Three lamps at each front corner of a driverless truck's deck show people on the ground which mode it is in. They need a shelf.

Datum: the front face of the deck's front beam, and the beam's outer end.
- Lamp centres are 125 ahead of the face: one 160 inboard of the end, one 10 outboard and one 150 outboard.
- Each lamp has a 120 base, an M12 stud 30 long, and a plug that goes onto the stud's lower end. It weighs 0.5 kg.
- A sheet hood of about 10 kg stands on the shelf behind the lamps.
- The beam is welded steel box section.
- Vibration, rain and mud.
- The same part should serve both corners; 300 a year.

Two of the three lamps stand beyond the beam's end, so the shelf has to reach past it. I make it 520 long: 290 lies along the beam and is welded there, and 230 overhangs.

It is flat 12.7 structural plate. The thickness is set by the lamps: threaded straight into the plate, an M12 stud gets 12.7 of thread, about its own diameter, with no nut to shake off. The other 17 of the stud stays free below for the plug. Plate this thick also carries the hood on the overhang without a bracket.

The shelf is 190 deep, which leaves 5 in front of the lamps' bases. The front corners are rounded, 30 inboard and 60 at the exposed outer end.

Its outline is cut in one operation, then the three holes are drilled 10.2 and tapped M12 right through. It has no bend, so the piece turned over fits the other corner.

The part in OpenSCAD (millimetres):

```openscad
/*
Mode lamp shelf, as it lies at the left corner.

x runs outboard from the truck's middle, and the beam's outer end is at x = 3720.
y = 0 is the beam's front face, with the lamps at -y; z runs up from the shelf's underside.
The 12 holes are M12 threads, drawn at their major diameter.
*/

$fn = 96;

T13 = 12.7;
MODE_X = [3430, 3950];
MODE_LAMP_X = [3560, 3730, 3870];
MODE_OUT = 125;
MODE_DEPTH = 190;
MODE_R_IN = 30;
MODE_R_OUT = 60;
LAMP_HOLE = 12;
eps = 0.1;

// The shelf's outline: square corners at the beam, round ones at the front.
module outline() {
    hull() {
        translate([MODE_X[0], MODE_R_OUT - MODE_DEPTH])
            square([MODE_X[1] - MODE_X[0], MODE_DEPTH - MODE_R_OUT]);
        translate([MODE_X[0] + MODE_R_IN, MODE_R_IN - MODE_DEPTH])
            circle(r = MODE_R_IN);
        translate([MODE_X[1] - MODE_R_OUT, MODE_R_OUT - MODE_DEPTH])
            circle(r = MODE_R_OUT);
    }
}

difference() {
    linear_extrude(height = T13)
        outline();
    for (x = MODE_LAMP_X)
        translate([x, -MODE_OUT, -eps])
            cylinder(d = LAMP_HOLE, h = T13 + 2 * eps);
}
```
